This is the front end of a planetary gearbox: it bolts to the machine and carries the output bearings. Take z = 0 at the mounting face, with z towards the motor.

- Machine: 40 mm bore for a 3 mm high spigot; four M5 screws on 52 mm at 45°, reaching in 8 mm.
- Two ball bearings 17 × 35 × 10, at z = -1 to 9 and 10.5 to 20.5. A 1.5 mm snap ring, 36 mm over its outside, parts them.
- Steel ring housing, 60 mm outside, front face at z = 12.5, bore 52 mm. It has two 2 mm holes, 7.5 deep, on 56 mm at 0° and 180°, for spring pins 2 × 12.
- A carrier disc turns from z = 20.85 on.

The joint to the housing carries 45 Nm; the shaft brings 400 N sideways and 500 N endwise. Range -25 to +90 °C. Keep it light. 3,000 a year.

Light weight and modest loads point to aluminium 6061-T6, turned from bar. Both spigots, the mounting face and both bearing seats are cut in one chucking, so they share one axis.

The nose starts as a sliding pilot of 51.97 mm, so the housing can still be turned onto its pins. Behind it a land 4 mm long measures 52.06 mm and presses in. At -25 °C it loses 52 × 11.6e-6 × 45 = 0.027 mm of its 0.06 mm grip. The pins sit 5 mm deep and can take the 45 Nm alone, at 804 N each.

The front bearing's bore is 34.99 mm, a light press. The rear bore is 35.04 mm, because the housing squeezes the nose; the bearing is bonded in what is left. The snap ring's groove between them takes the 500 N endwise. The M5 holes are drilled 10 mm deep and stay closed at the back.

The part in build123d (millimetres):

```python
"""Output flange. z = 0 is the mounting face. The snap ring's groove parts the two bearing seats."""

from math import radians, tan
from build123d import *

BODY = 60
FLANGE_LENGTH = 12.5
LEAD_IN = 0.5  # chamfer of seats and spigots
SMALL_LEAD_IN = 0.3
ROOT = 0.4  # radius of turned inside corners
THREADS = {2.5: (0.45, 2.05), 4: (0.7, 3.3), 5: (0.8, 4.2), 8: (1, 7)}
DRILL_POINT = 118
SPIGOT_D = 39.99
SPIGOT_HEIGHT = 3
MOUTH_DEPTH = 1.6  # the bore opens to the front with a cone
MOUTH_ANGLE = 30
MOUTH_FLARE = MOUTH_DEPTH * tan(radians(MOUTH_ANGLE))
MOUNT_CIRCLE = 52
MOUNT_THREAD = 5
MOUNT_HOLES = 4
MOUNT_ANGLE = 45
MOUNT_THREAD_DEPTH = 8
MOUNT_DRILL_DEPTH = 10
OUT_BEARING = (17, 35, 10)  # bore, outside, width
FRONT_BEARING_AT = -1
OUT_BORE_D = OUT_BEARING[1] - 0.01  # M7, for the front bearing
NOSE_BORE_D = OUT_BEARING[1] + 0.04  # the ring housing closes it by 0.014 to 0.033; the rear bearing is then bonded in what is left
SNAP_RING = dict(t=1.5, width=2.3, gap=6)  # SB 35, without lugs
SNAP_GROOVE_DEPTH = 0.5
OUT_GROOVE_D = OUT_BEARING[1] + 2 * SNAP_GROOVE_DEPTH
GROOVE_PLAY = 0.1  # a groove is this much wider than its ring
SNAP_RING_AT = FRONT_BEARING_AT + OUT_BEARING[2]
FRONT_SEAT_D = 52
FLANGE_NOSE = 7.5
NOSE_PILOT_D = FRONT_SEAT_D - 0.03  # slides in, so the ring can still turn while the dowels enter
NOSE_LAND_D = FRONT_SEAT_D + 0.06  # pressed in, and still tight at -25 C
NOSE_LAND = 4
NOSE_RAMP = 0.5  # from the pilot up to the land
LAND_END_AT = FLANGE_LENGTH + NOSE_LAND
NOSE_END_AT = FLANGE_LENGTH + FLANGE_NOSE
DOWEL = dict(d=2, length=12, wall=0.4)  # two spring pins ISO 8752 clock the ring and share the reaction torque
DOWELS = 2
DOWEL_CIRCLE = 56
DOWEL_PROUD = 7  # they enter the ring 3 ahead of the press fit
FLANGE_DOWEL_DEPTH = DOWEL["length"] - DOWEL_PROUD
DOWEL_MOUTH_D = 2.5


def section(*corners):
    """The half section of a round piece, from (diameter, z) corners."""
    with BuildSketch(Plane.XZ) as half:
        with BuildLine():
            Polyline(*[(d / 2, z) for d, z in corners], close=True)
        make_face()
    return half.sketch


def rims(piece, *places):
    """The circular edges about z at these (diameter, z)."""
    rounds = piece.edges().filter_by(GeomType.CIRCLE)
    return [e for d, z in places for e in rounds
            if abs(2 * e.radius - d) < 1e-4 and (e.arc_center - Vector(0, 0, z)).length < 1e-4]


def point_length(d):
    """The length of a drill's point."""
    return d / 2 / tan(radians(DRILL_POINT / 2))


def drilled_hole(d, depth, mouth_d):
    """A hole down from z = 0, with the drill's point and a spotted mouth."""
    with BuildPart(mode=Mode.PRIVATE) as hole:
        revolve(section((0, 0), (mouth_d, 0), (d, -point_length(mouth_d - d)), (d, -depth), (0, -depth - point_length(d))), Axis.Z)
    return hole.part


def tapped_hole(size, depth, drill_depth):
    """A thread down from z = 0, with the drilled hole and its point below."""
    drill_d = THREADS[size][1]
    with BuildPart(mode=Mode.PRIVATE) as hole:
        revolve(section((0, 0), (size, 0), (size, -depth), (drill_d, -depth), (drill_d, -drill_depth),
                        (0, -drill_depth - point_length(drill_d))), Axis.Z)
    return hole.part


def groove_for(at, t):
    """From and to of the groove for a ring that lies between at and at + t."""
    return at - GROOVE_PLAY / 2, at + t + GROOVE_PLAY / 2


groove_from, groove_to = groove_for(SNAP_RING_AT, SNAP_RING["t"])
with BuildPart() as flange:
    revolve(section((OUT_BORE_D + 2 * MOUTH_FLARE, -SPIGOT_HEIGHT), (SPIGOT_D, -SPIGOT_HEIGHT), (SPIGOT_D, 0), (BODY, 0),
                    (BODY, FLANGE_LENGTH), (NOSE_LAND_D, FLANGE_LENGTH), (NOSE_LAND_D, LAND_END_AT),
                    (NOSE_PILOT_D, LAND_END_AT + NOSE_RAMP), (NOSE_PILOT_D, NOSE_END_AT),
                    (NOSE_BORE_D, NOSE_END_AT), (NOSE_BORE_D, groove_to), (OUT_GROOVE_D, groove_to),
                    (OUT_GROOVE_D, groove_from), (OUT_BORE_D, groove_from), (OUT_BORE_D, MOUTH_DEPTH - SPIGOT_HEIGHT)), Axis.Z)
    chamfer(rims(flange, (BODY, 0), (NOSE_PILOT_D, NOSE_END_AT), (NOSE_BORE_D, NOSE_END_AT)), LEAD_IN)
    chamfer(rims(flange, (SPIGOT_D, -SPIGOT_HEIGHT)), SMALL_LEAD_IN)
    fillet(rims(flange, (SPIGOT_D, 0), (NOSE_LAND_D, FLANGE_LENGTH)), ROOT)
    mounting_hole = tapped_hole(MOUNT_THREAD, MOUNT_THREAD_DEPTH, MOUNT_DRILL_DEPTH)
    with Locations(Rot(180, 0, 0)), PolarLocations(MOUNT_CIRCLE / 2, MOUNT_HOLES, MOUNT_ANGLE):
        add(mounting_hole, mode=Mode.SUBTRACT)
    dowel_hole = drilled_hole(DOWEL["d"], FLANGE_DOWEL_DEPTH, DOWEL_MOUTH_D)
    with Locations((0, 0, FLANGE_LENGTH)), PolarLocations(DOWEL_CIRCLE / 2, DOWELS):
        add(dowel_hole, mode=Mode.SUBTRACT)

result = flange.part
```
